- Covers the chain saw's drive from above, under the lower deck of a grapple frame.
- Datum: middle of the column's front face; x right, y rear, in mm.
- The deck ends at x = 250. The sprocket turns at (305, 97), and its highest part is 17 below the lid's underside. Its M8 socket screw must be reached from above.
- Shared bolts: five M10 at y = 284, x = -225, -115, -5, 105, 215. Two M8 screws into the deck at (-260, 30) and (40, 30).
- Pivot pins need access from below at (-300, 115), (180, 115) and (57.7, 233).
- A gripped stem comes to y = -13 at x = -44. Hoses drop at (0, 364), from y = 348 rearward. A lug fills x below -368.
- Chips, bark, rain. 80 a year.

Most of the saw lies under the deck already. The open place is on the right, where the sprocket stands 55 mm beyond the deck's edge. The lid therefore reaches out to x = 388 and covers it.

It is one flat piece of 7.94 mm S355, laser cut. This thickness lets it overhang the deck by 138 mm without ribs, and there is nothing to bend or weld.

Under the deck the lid would only double the plate, so a 440 × 198 mm window is cut there. It saves about 5.4 kg and leaves the way free to two of the pins. A 40 mm hole serves the third, and a 16 mm hole over the sprocket lets a key through to its screw.

The front edge stays behind the surface of a gripped stem, so timber rests on the column's teeth and not on the lid. On the left and middle the rear edge stops at y = 304, ahead of the hoses. The five M10 holes let the guard's own bolts clamp the lid.

The model, in CadQuery:

```python
"""Saw lid."""

import math
import cadquery as cq

T8 = 7.94
T16 = 15.88
CLEAR = {6: 6.6, 8: 9, 10: 11, 12: 13.5, 16: 17.5}
RIGHT_PIVOT = (180, 115)
SAW = (305, 97)
GUARD_LEFT = -392
GUARD_SCREWS = [(x, 284) for x in (-225, -115, -5, 105, 215)]
LID_SCREWS = [(-260, 30), (40, 30)]


def contour(*corners):
    """A closed outline. (x, y) is a corner, (x, y, r) a rounded one."""
    spots = [cq.Vector(*c[:2]) for c in corners]
    path = cq.Workplane("XY")
    for k, c in enumerate(corners):
        start = end = spots[k]
        if len(c) == 3:
            a = (spots[k - 1] - spots[k]).normalized()
            b = (spots[(k + 1) % len(spots)] - spots[k]).normalized()
            half = a.getAngle(b) / 2
            start = spots[k] + a * (c[2] / math.tan(half))
            middle = spots[k] + (a + b).normalized() * (c[2] / math.sin(half) - c[2])
            end = spots[k] + b * (c[2] / math.tan(half))
        path = path.lineTo(start.x, start.y) if k else path.moveTo(start.x, start.y)
        if len(c) == 3:
            path = path.threePointArc((middle.x, middle.y), (end.x, end.y))
    return path.close()


left = GUARD_LEFT + T8 + T16 + 4
window = (
    cq.Workplane("XY")
    .box(440, 198, T8, centered=(True, True, False))
    .edges("|Z")
    .fillet(30)
    .translate((-110, 159, 0))
)

result = (
    contour((left, -5, 10), (-235, -28, 60), (-60, -10), (103, 8, 100), (372, 58, 45), (388, 222, 15), (272, 402, 15), (205, 402, 15), (175, 304, 15), (left, 304, 10))
    .extrude(T8)
    .faces(">Z")
    .workplane(origin=(0, 0, T8))
    .pushPoints(GUARD_SCREWS)
    .hole(CLEAR[10])
    .pushPoints(LID_SCREWS)
    .hole(CLEAR[8])
    .pushPoints([SAW])
    .hole(16)  # way in for the key to the sprocket's screw
    .pushPoints([RIGHT_PIVOT])
    .hole(40)  # with the window, the way to the pins' lower ends
    .cut(window)
)
```
